- Forms the forearm of a welding robot, between elbow and wrist.
- Datum: the elbow's shoulder. The wrist's shoulder lies 271 mm from it; both are 79 mm in diameter, and the arm should look smooth there.
- From each shoulder a sleeve of 72.9 mm diameter enters 80 mm deep. It is bonded with retaining compound, which wants a gap of 0.05 mm all round.
- A 3 mm pin, 6 mm long, sets the angle of each sleeve, 40 mm from its shoulder.
- A hose guide is fixed outside by two M3 screws, 109 and 121 mm from the datum, in line with the pins.
- Wires run inside.
- Load: 150 N m of bending at the elbow.
- 300 a year.

A round tube is stiff in every direction and leaves its middle free for wires. I take drawn 6061 tube, 79 mm outside and 72 mm inside, so the outside runs flush with both shoulders.

A drawn bore isn't round enough for a 0.05 mm glue gap. Both ends are therefore bored to 73 mm, 81 mm deep, and faced to a length of 271 mm. A small chamfer leads the sleeve in without wiping off the compound.

At the bored end 3 mm of wall remain. 150 N m bend it with 150,000 / 13,100 mm³ = 11 MPa. The bond sees 6 x 150,000 / (73 x 80²) = 1.9 MPa.

The M3 threads go through the 3.5 mm wall between the sleeves, so the screws don't touch the bond. They and the reamed pin holes are made in one jig, on one line. The tube is powder coated with its bores bare.

The model, in build123d:

```python
"""Forearm tube."""

from collections import namedtuple
from math import cos, radians, sin, tan
from types import SimpleNamespace as Sizes
from build123d import *

PITCH = {2: 0.4, 2.5: 0.45, 3: 0.5, 4: 0.7, 5: 0.8, 6: 1, 8: 1.25, 10: 1.5, 12: 1.75, 20: 1.5, 22: 1, 25: 1.5, 33: 2}  # ISO 261; from M20 on, the fine threads of panel fittings
DRILL_POINT = 118
LEAD_IN = 0.5  # chamfer on spigots, bores and shaft ends
FOREARM = 395
FORE_TUBE = (79, 72)
TUBE_LAP = 80  # each end's sleeve is bonded over about a diameter of the tube, with slow-curing retaining compound on bare faces
LINK_PIN = (3, 6)  # it clocks each bonded end of a link
WRIST_COLLAR = 4
ELBOW_L = 75
SMALL = Sizes(
    name="Small", d=79, length=100, cap_end=120, centre=57, face=45, nose=0, rated=7.8, peak=28,
    spigot=56, socket=9, radial_m=5, radial_l=12, cone=Sizes(z=4, mouth=5, pilot=2), dowel=(2, 6, 30.5), window=(18, 53, 80),
    seal_d=74, nose_bore=72, flange_d=66, cup=44, cup_floor=-1, pilot=22, hub=(13, 13),
    gear_d=70, gear_t=7, gear_body=54, seat=21, gear_end=37, gear_screws=(8, 3, 12, 31), output_d=45, output_screws=(8, 3, 10, 17),
    input_d=27, input_shaft=18, input_bore=14, input_end=43.5, input_screws=(4, 2, 16, 10.5),
    stator_d=50, stator_bore=35, stack=(46.5, 54.5), winding=4, rim=1.6, rotor_bore=26, collar=31, shoulder=48, hub_top=56,
    bearing=(15, 17.9, 24, 5), spring_t=0.3, plate=(64, 71), room=67, plate_screws=(3, 2.5, 12, 29), notch=(19, 12),
    shaft_d=14, shaft_bore=11, flat=0.6, brake=(44, 12), brake_screws=(3, 2, 16, 19), tube=(9.8, 8), tube_bearing=(10, 11.6, 15, 4), tube_bearing_z=50,
    motor_ring=(44, 30), motor_poles=(32, 2), output_ring=29, output_poles=(32, 1.28), ring_seat=9.2, standoff=(2.5, 20, 26.5), board_d=60, board_bore=9, board_notch=(26, 9), plug_r=22.5,
    ring=(65, 3, 1), cap_screws=(3, 2, 25, 36), cord=1)
GUIDE_S = 190
Drill = namedtuple("Drill", "at along d depth tap sink seat ream", defaults=(0, 0, None, False))  # tap: thread depth; sink: countersink; seat: counterbore (d, depth)


def polar(radius, angle):
    return radius * cos(radians(angle)), radius * sin(radians(angle))


def chamfered(points):
    """The corners of a turned section, given as (diameter, z) or (diameter, z, chamfer), as (radius, z)."""
    plain, corners = [Vector(p[0] / 2, p[1]) for p in points], []
    for k, point in enumerate(points):
        sides = (plain[k - 1], plain[(k + 1) % len(plain)])
        corners += [plain[k] + (side - plain[k]).normalized() * point[2] for side in sides] if len(point) > 2 else [plain[k]]
    return [(corner.X, corner.Y) for corner in corners]


def turned(points):
    """The half section of a round piece, to revolve about Z."""
    return Face(Wire.make_polygon([(r, 0, z) for r, z in chamfered(points)]))


def tapped_through(at, along, d, wall):
    return Drill(at, along, d, wall + 3.6 * PITCH[d], tap=wall + 2 * PITCH[d])


def drill(holes):
    """Hole feature: plain, tapped, countersunk or counterbored, ending in the drill's point; with no depth, the countersink's cone alone."""
    cutters = []
    for h in holes:
        core = h.d - PITCH[h.d] if h.tap else h.d
        mouth = [(h.sink, -0.01), (h.sink, 0), (h.d, (h.sink - h.d) / 2)] if h.sink else [(h.seat[0], 0), h.seat, (h.d, h.seat[1])] if h.seat else [(h.d, 0)]
        thread = [(h.d, h.tap), (core, h.tap)] if h.tap else []
        bottom = [*thread, (core, h.depth), (0, h.depth + core / 2 / tan(radians(DRILL_POINT / 2)))]
        section = turned([(0, mouth[0][1]), *(mouth + bottom if h.depth else mouth[:2] + [(0, h.sink / 2)])])
        cutters.append(Plane(h.at, z_dir=h.along).location * Solid.revolve(section, 360, Axis.Z))
    add(cutters, mode=Mode.SUBTRACT)


def radial(radius, angle, z):
    return (*polar(radius, angle), z), (*polar(-1, angle), 0)


FORE_TUBE_L = FOREARM - ELBOW_L - SMALL.face - WRIST_COLLAR


def link_tube_section(tube, length):
    outer, bore = tube
    return [(bore + 1, 0, LEAD_IN), (outer, 0, 0.3), (outer, length, 0.3), (bore + 1, length, LEAD_IN), (bore + 1, length - TUBE_LAP - 1), (bore, length - TUBE_LAP - 1.5), (bore, TUBE_LAP + 1.5), (bore + 1, TUBE_LAP + 1)]


def pin_hole(d, angle, z):
    return Drill(*radial(d / 2, angle, z), LINK_PIN[0], LINK_PIN[1] + 1, ream=True)


def forearm_pin_holes():
    return [pin_hole(FORE_TUBE[0], 0, z) for z in (TUBE_LAP / 2, FORE_TUBE_L - TUBE_LAP / 2)]


def forearm_holes():
    return [tapped_through((FORE_TUBE[0] / 2, 0, GUIDE_S - ELBOW_L + z), (-1, 0, 0), 3, 4) for z in (-6, 6)]


with BuildPart() as tube:
    revolve(turned(link_tube_section(FORE_TUBE, FORE_TUBE_L)).rotate(Axis.Z, 180))
    drill(forearm_holes() + forearm_pin_holes())

result = tube.part
```
